This plate closes a transformer tank, 1,830 x 4,690 outside with 18 mm walls. It's welded to a flat rim that reaches 60 beyond the walls. Datum: outside of the front wall, on the centre line; x right, y back.

- Turrets, 390 bore, at x -515, y 725, 2,345 and 3,965, the outer two leaning 13 degrees outward; current transformers 340 across enter them from below.
- Manhole rings, 480 bore, at (60, 1,500) and (60, 3,190).
- Passages of 110 at (250, 4,200) and (335, 450).
- A boss with a 42 spigot at (565, 90).
- A non-magnetic strip carrying 669 A bushings, let in from x 565 to 865 and y 355 to 3,425, corners 100.

Braces 25 thick are welded beneath at y 1,060, 1,950, 2,740 and 3,630. Full vacuum loads it with 0.1 N/mm². Sixty a year, outdoors.

Vacuum sets the thickness. The widest bay, from the front wall to the first brace, is 1,030 mm clear. With both edges held, 0.1 x 1,030² / 12 on a 20 mm plate gives about 133 MPa, which suits mild steel. The parts welded round the openings stiffen their edges.

The plate is 1,920 x 4,780, so it overhangs the walls by 45 mm. That leaves 15 mm of the rim showing all round as a ledge for the fillet weld. The corners are rounded to 25.

One laser-cut outline holds every opening, which keeps their positions true to each other without marking out. The turret openings are 380: wide enough for the 340 mm transformers, and just inside the turrets' bore. The manhole and passage openings match what stands on them. The long opening follows the strip's outline, so that the strip lies flush and is butt-welded in.

CAD program (build123d, mm):

```python
"""Tank cover."""

from build123d import *

RIGHT = (1, 0, 0)
BACK = (0, 1, 0)
UP = (0, 0, 1)
SPIGOT_STEP = 8
TANK_X = 915
TANK_L = 4690
MID_Y = TANK_L / 2
PLATE_R = 25
RIM_Z = 3770
RIM_T = 20
COVER_Z, COVER_T, COVER_OUT = RIM_Z + RIM_T, 20, 45
TOP_Z = COVER_Z + COVER_T
BOSS_1 = (50, 30)
GAS_AT = (565, 90)
HV_X, HV_SPACING, HV_LEAN = -515, 1620, 13
TURRET_PORT = 380
LV_X = 715
LV_PITCH = 910
LV_YS = [MID_Y + k * LV_PITCH for k in (-2, -1, 0, 1)]  # neutral, then the three phases
INSERT_W, INSERT_OVER, INSERT_R = 300, 170, 100  # a non-magnetic strip in the cover carries their pads and turrets
MANHOLES = ((60, 1500), (60, TANK_L - 1500))
MANHOLE_BORE = 480
RELIEF_AT = (250, 4200)
RELIEF_BORE = 110
CT_BOX_AT = (335, 450)
ADD = Mode.ADD
CUT = Mode.SUBTRACT


def rect(u0, u1, v0, v1, r=0):
    """A rectangle, with corners of radius r."""
    with BuildSketch() as s:
        with Locations(((u0 + u1) / 2, (v0 + v1) / 2)):
            Rectangle(abs(u1 - u0), abs(v1 - v0))
        if r:
            fillet(s.vertices(), r)
    return s.sketch


def prism(sketch, axis, a, b, mode=ADD):
    """Extrudes a sketch from a to b along an axis. Its u and v are y and z for "x", x and z for "y", x and y for "z"."""
    plane, way = {"x": (Plane.YZ.offset(a), RIGHT), "y": (Plane.XZ.offset(-a), BACK), "z": (Plane.XY.offset(a), UP)}[axis]
    extrude(plane.location * sketch, amount=b - a, dir=way, mode=mode)


def rounds(d, axis, a, b, places=((0, 0),), mode=ADD):
    with BuildSketch() as s:
        with Locations(*places):
            Circle(d / 2)
    prism(s.sketch, axis, a, b, mode)


def holes(d, axis, a, b, places=((0, 0),)):
    rounds(d, axis, a, b, places, CUT)


def spot(place, x=0, y=0, z=0):
    """A point of a placed piece, in the product's frame."""
    return tuple(round(v, 2) for v in (place * Pos(x, y, z)).position)


def spigot(size):
    return size[0] - SPIGOT_STEP


HV_AXES = [Pos(HV_X, MID_Y + k * HV_SPACING, TOP_Z) * Rot(0, 0, 180 * (k > 0)) * Rot(HV_LEAN * abs(k), 0, 0) for k in (-1, 0, 1)]


def insert_outline():
    return rect(LV_X - INSERT_W / 2, LV_X + INSERT_W / 2, LV_YS[0] - INSERT_OVER, LV_YS[-1] + INSERT_OVER, INSERT_R)


with BuildPart() as p:
    prism(rect(-TANK_X - COVER_OUT, TANK_X + COVER_OUT, -COVER_OUT, TANK_L + COVER_OUT, PLATE_R), "z", 0, COVER_T)
    prism(insert_outline(), "z", 0, COVER_T, CUT)
    holes(TURRET_PORT, "z", 0, COVER_T, [spot(place)[:2] for place in HV_AXES])
    holes(MANHOLE_BORE, "z", 0, COVER_T, MANHOLES)
    holes(RELIEF_BORE, "z", 0, COVER_T, [RELIEF_AT, CT_BOX_AT])
    holes(spigot(BOSS_1), "z", 0, COVER_T, [GAS_AT])

result = p.part
```
